- Main post of an adjustable suction-cup arm; 400 a year. Low mass counts.
- Foot: slides, turns and is pinched in a 20 mm bore, 10 mm long. Height must adjust by at least 80 mm.
- Head: a swinging clamp turns 90° on a pivot across the post, which must stand at least 120 mm above the underside of the foot clamp.
- Datum: that pivot. The swinging clamp's plate lies against the post in the plane of the post's axis and sweeps a radius of 28.5 mm.
- The clamp's thick block passes 10.5 mm from the pivot.
- Two M5 screws, at the pivot and 20 mm below it, come through the plate and reach up to 8 mm past its face.
- Load at the lower screw: 2 N m in any direction.

A bar that slides and turns in a bore is lathe work: 6061-T6, 19.94 mm in diameter, which leaves room for the anodising. It is 131 mm long from pivot to foot and slides about 92 mm.

From the top to 30 mm below the pivot it is milled flat down to the axis, just further than the 28.5 mm the plate sweeps. A second flat behind leaves 7.5 mm of metal for the two M5 threads. The top is a dome of 10 mm radius, so the clamp's block swings past with 0.5 mm to spare.

The weakest place is the lower screw hole. Bent across its thickness, 2000 / (8.1 × 7.5² / 6) gives 26 MPa.

Below the flats that strength is not needed. A 13 mm hole, 95 mm deep from the foot, takes out 34 g and leaves a wall of about 3.5 mm for the foot clamp to grip.

The part in CadQuery (millimetres):

```python
"""Upright."""

import math
import cadquery as cq

PLAY = 0.04  # off every shaft that turns or slides in its bore, as finished
COAT = 0.01
COATED_PLAY = PLAY + 2 * COAT  # as cut, with room for the anodising on the shaft and in the bore
LEAD = 0.5  # lead-in at bores and shaft ends
POINT = 140  # drill point
SHAFT_D = 20
SHAFT_HOLLOW = 13
UPRIGHT = dict(d=SHAFT_D, length=131, face=7.5, flat=30, screws=20)
UPRIGHT_HOLLOW_L = 95
FAN_SCREW = 5
THROUGH = 200


def drill(z, d, depth, point=POINT):
    """A hole with its full diameter to depth, ending in the drill's point."""
    tip = d / 2 / math.tan(math.radians(point / 2))
    return (
        cq.Workplane("XZ", origin=(0, 0, z))
        .polyline([(0, 0), (d / 2, 0), (d / 2, depth), (0, depth + tip)])
        .close()
        .revolve(360, (0, 0, 0), (0, 1, 0))
    )


def flatted_bar(d, length, face, flat, screws, hollow=0):
    """A domed bar that hangs from its pivot; the fan plate lies on the flat at y = 0."""
    r = (d - COATED_PLAY) / 2
    bar = (
        cq.Workplane("XZ")
        .moveTo(0, r)
        .lineTo(0, -length)
        .lineTo(r - LEAD, -length)
        .lineTo(r, LEAD - length)
        .lineTo(r, 0)
        .threePointArc((r * math.sqrt(0.5), r * math.sqrt(0.5)), (0, r))
        .close()
        .revolve(360, (0, 0, 0), (0, 1, 0))
    )
    for y in (0, -face - THROUGH):
        bar = bar.cut(
            cq.Workplane("XY", origin=(0, y, -flat)).box(
                THROUGH, THROUGH, THROUGH, centered=(True, False, False)
            )
        )
    bar = bar.cut(
        cq.Workplane("XZ")
        .pushPoints([(0, 0), (0, -screws)])
        .circle(FAN_SCREW / 2)
        .extrude(d)
    )
    if hollow:
        bar = bar.cut(drill(-length, SHAFT_HOLLOW, hollow))
    return bar


result = flatted_bar(**UPRIGHT, hollow=UPRIGHT_HOLLOW_L)
```
